A seabed lander hangs its ballast on this hook and drops it by turning a titanium cam. Measure from the pivot: a 6 mm thick link pulls down with 4.9 kN at 20 mm to the side, give or take 6. The cam's axis is upright, 25 mm to the same side. Its lower face is 53 mm up, with a ring groove 10 mm deep between radii of 6.5 and 15 mm that must hold the tip. The hook swings open 145° between cheeks 13.4 mm apart, on two bushes 14.06 mm outside with 1 mm flanges. The link's eye is 24 mm wide and may stand 6 mm off. Cold seawater, months at a time; eight a year.

Titanium grade 2 survives the sea. Anodising guards against galling where the tip rubs on the titanium cam. The blank is laser-cut from 10 mm plate, then the tip is milled and the bore reamed to 14 mm for a press fit. In the 24 mm eye, 10 mm leaves 7 mm each side, enough for the 6 mm error.

The tip reaches 61 mm up, so it enters the groove by 8 mm and clears its floor by 2. Its outer face is rounded to a 14.8 mm radius to bear on the groove's wall. With the link at 26 mm, the tip carries 4.9 × 26/57 = 2.24 kN. The front arm is 20 mm wide at the throat, where that gives 2,240 × 49 / 667 = 165 MPa against a yield of 275.

The link's seat is 8 mm above the pivot, so that the link slides off once the hook has swung down.

The part in OpenSCAD (millimetres):

```openscad
// Hook, lying flat: the pivot's axis is z, and y points up in use.

$fn = 96;
eps = 0.01;

CAM_D = 45;
TRACK_R = [6.5, 15];
HOOK_X = -25;
HOOK_T = 10;
HOOK_HUB_R = 13;
HOOK_BORE = 14;
HOOK_SEAT = 8;  // the seat lies above the pin, so that the link slides off the open hook
HOOK_BACK = -22;
HOOK_THROAT = 29;
HOOK_FRONT = 49;
HOOK_SIDE = -6;
BACK_R = 6;
SEAT_R = 3;
TIP_X = [32.3, 40.3];
TIP_Z = [51, 61];
TIP_R = TRACK_R[1] - 0.2;

function arc(c, r, from, to, n = 24) =
    [for (i = [0:n]) let (a = from + (to - from) * i / n) c + r * [cos(a), sin(a)]];

HOOK_OUTLINE = concat(
    [[HOOK_SIDE, HOOK_SEAT]],
    arc([HOOK_SIDE + BACK_R, HOOK_BACK + BACK_R], BACK_R, 180, 270),
    arc([HOOK_FRONT - BACK_R, HOOK_BACK + BACK_R], BACK_R, 270, 360),
    [
        [HOOK_FRONT, 34],
        [TIP_X[1], TIP_Z[0]],
        [TIP_X[1], TIP_Z[1]],
        [TIP_X[0], TIP_Z[1]],
        [TIP_X[0], TIP_Z[0]],
        [HOOK_THROAT, HOOK_SEAT]
    ]
);

// fillet between the hub and the seat
module hub_fillet() {
    y = HOOK_SEAT + SEAT_R;
    x = sqrt(pow(HOOK_HUB_R + SEAT_R, 2) - y * y);
    difference() {
        polygon([[0, 0], [x, 0], [x, y]]);
        translate([x, y]) circle(SEAT_R);
    }
}

// fillet between the seat and the sloping throat
module throat_fillet() {
    slope = atan2(TIP_Z[0] - HOOK_SEAT, TIP_X[0] - HOOK_THROAT);
    c = [HOOK_THROAT - SEAT_R / tan((180 - slope) / 2), HOOK_SEAT + SEAT_R];
    difference() {
        polygon([
            c,
            [c[0], HOOK_SEAT - 1],
            [HOOK_THROAT + 1, HOOK_SEAT - 1],
            c + (SEAT_R + 1) * [sin(slope), -cos(slope)]
        ]);
        translate(c) circle(SEAT_R);
    }
}

module hook_blank() {
    linear_extrude(HOOK_T)
        difference() {
            union() {
                polygon(HOOK_OUTLINE);
                circle(HOOK_HUB_R);
                hub_fillet();
                throat_fillet();
            }
            circle(d = HOOK_BORE);
        }
}

difference() {
    hook_blank();
    // the tip is rounded to the cam's track
    translate([-HOOK_X, TIP_Z[1] + eps, HOOK_T / 2])
        rotate([90, 0, 0])
            linear_extrude(TIP_Z[1] - TIP_Z[0] + eps)
                difference() {
                    circle(d = CAM_D);
                    circle(TIP_R, $fn = 192);
                }
}
```
